- The user sets a grill's fan with this part, by hand and often with greasy fingers. It must show its setting.
- Datum: floor of the round recess it turns in, 26.8 mm across with a lip 1.6 mm high.
- Shaft: 6 mm, split, with an 18-tooth knurl. The knurl runs from 1.8 to 11.8 mm above the datum.
- Below the knurl are an M8 bush, ending at 1.8 mm, and a nut 11 mm across flats, ending at 1.1 mm. Neither may be touched.
- Travel 270°, with a switch click at the start.
- Outdoors, at the cool foot of the grill. 100,000 a year.

Fit comes first: 26 mm across leaves 0.4 mm all round in the recess, and the skirt's edge stays 1 mm off the floor, so it never rubs. It stands 13.4 mm above that floor, enough for fingertips. Greasy fingers would slip on a smooth rim that narrows toward the face, so this one has 24 grooves, 1.5 mm wide and 0.5 mm deep, from 3 mm above the recess's floor up through the face's edge; 1.1 mm of wall stays behind them. They are round in section and lean with the rim, so they draw from the mould.

The knob is moulded in PC-ABS and painted silver. It is hollow, with walls about 1.6 mm thick. A solid one would sink at the face. The space inside clears the nut.

A hub grips the shaft for 9 mm and ends 1 mm above the bush. Its bore copies the 18 teeth 0.045 mm tight, and the split shaft springs against it, so the knob pushes on without a screw and cannot slip round. Outside and inside taper for the mould. A groove 6 × 1.2 mm and 0.4 mm deep in the face is the pointer, and the face's edge is rounded by 1 mm.

CAD program (FreeCAD, mm):

```python
"""Knob, drawn switched off: x to the right and y up as the user sees it, z out along the shaft.

The floor of the recess that it turns in is at z = 3.6.
"""

import math

import FreeCAD as App
import Part
from FreeCAD import Vector

KNOB_R, KNOB_BACK, KNOB_FACE, POINTER_ANGLE = 13, 4.6, 17, 255
GROOVES, GROOVE_R, GROOVE_DEPTH, GROOVE_Z = 24, 0.83, 0.5, 6.6  # finger grooves, 1.5 wide at the rim
WASHER_SEAT = -3
SKIN = 1.6
THICK_WASHER = 1.6
POT_Z = WASHER_SEAT - THICK_WASHER
BUSH_END = POT_Z + 10
SHAFT_D, SHAFT_TEETH, TOOTH_H, SHAFT_END = 6, 18, 0.3, POT_Z + 20  # 6 mm split shaft with an 18-tooth knurl, 20 long
GRIP = 0.045  # push fits as they sit; the split shaft springs 0.2 further when it is free

ORIGIN, Y_AXIS, Z_AXIS = Vector(0, 0, 0), Vector(0, 1, 0), Vector(0, 0, 1)


def knurl(tight=0.0):
    """The shaft's split end, whose halves lean in under the knob."""
    def teeth(lean, z):
        points = []
        for k in range(2 * SHAFT_TEETH):
            r = SHAFT_D / 2 - tight - lean - k % 2 * TOOTH_H
            a = math.radians(180 * k / SHAFT_TEETH)
            points.append(Vector(r * math.cos(a), r * math.sin(a), z))
        return Part.makePolygon(points + points[:1])

    return Part.makeLoft([teeth(0, BUSH_END), teeth(0.08, SHAFT_END)], True)


def round_top(cone, radius):
    """The cone with its top edge filleted."""
    top = max(cone.Edges, key=lambda edge: edge.CenterOfMass.z)
    return cone.makeFillet(radius, [top])


body = Part.makeCone(KNOB_R, KNOB_R - 0.6, KNOB_FACE - KNOB_BACK, Vector(0, 0, KNOB_BACK))
cavity = Part.makeCone(KNOB_R - SKIN, KNOB_R - SKIN - 0.5, SHAFT_END - KNOB_BACK, Vector(0, 0, KNOB_BACK))
knob = round_top(body, 1).cut(round_top(cavity, 0.6))

hub = Part.makeCone(SHAFT_D / 2 + 1, SHAFT_D / 2 + 1.1, SHAFT_END - BUSH_END - 1, Vector(0, 0, BUSH_END + 1))

# The pointer is a slot 6 long, 1.2 wide and 0.4 deep
r, z = 0.6, KNOB_FACE - 0.4
x1, x2 = KNOB_R - 4.5 - (3 - r), KNOB_R - 4.5 + (3 - r)
outline = Part.Wire([
    Part.LineSegment(Vector(x1, -r, z), Vector(x2, -r, z)).toShape(),
    Part.Arc(Vector(x2, -r, z), Vector(x2 + r, 0, z), Vector(x2, r, z)).toShape(),
    Part.LineSegment(Vector(x2, r, z), Vector(x1, r, z)).toShape(),
    Part.Arc(Vector(x1, r, z), Vector(x1 - r, 0, z), Vector(x1, -r, z)).toShape(),
])
pointer = Part.Face(outline).extrude(Vector(0, 0, 0.4))
pointer.rotate(ORIGIN, Z_AXIS, POINTER_ANGLE)

# A finger groove leans with the rim, so its depth is the same all the way up
groove = Part.makeCylinder(GROOVE_R, KNOB_FACE, Vector(KNOB_R + GROOVE_R - GROOVE_DEPTH, 0, GROOVE_Z))
groove.rotate(Vector(KNOB_R, 0, KNOB_BACK), Y_AXIS, -math.degrees(math.atan2(0.6, KNOB_FACE - KNOB_BACK)))
for k in range(GROOVES):  # the pointer ends between two of them
    knob = knob.cut(groove.rotated(ORIGIN, Z_AXIS, 360 * (k + 0.5) / GROOVES))

result = knob.fuse(hub).cut(knurl(GRIP)).cut(pointer)
Part.show(result)
```
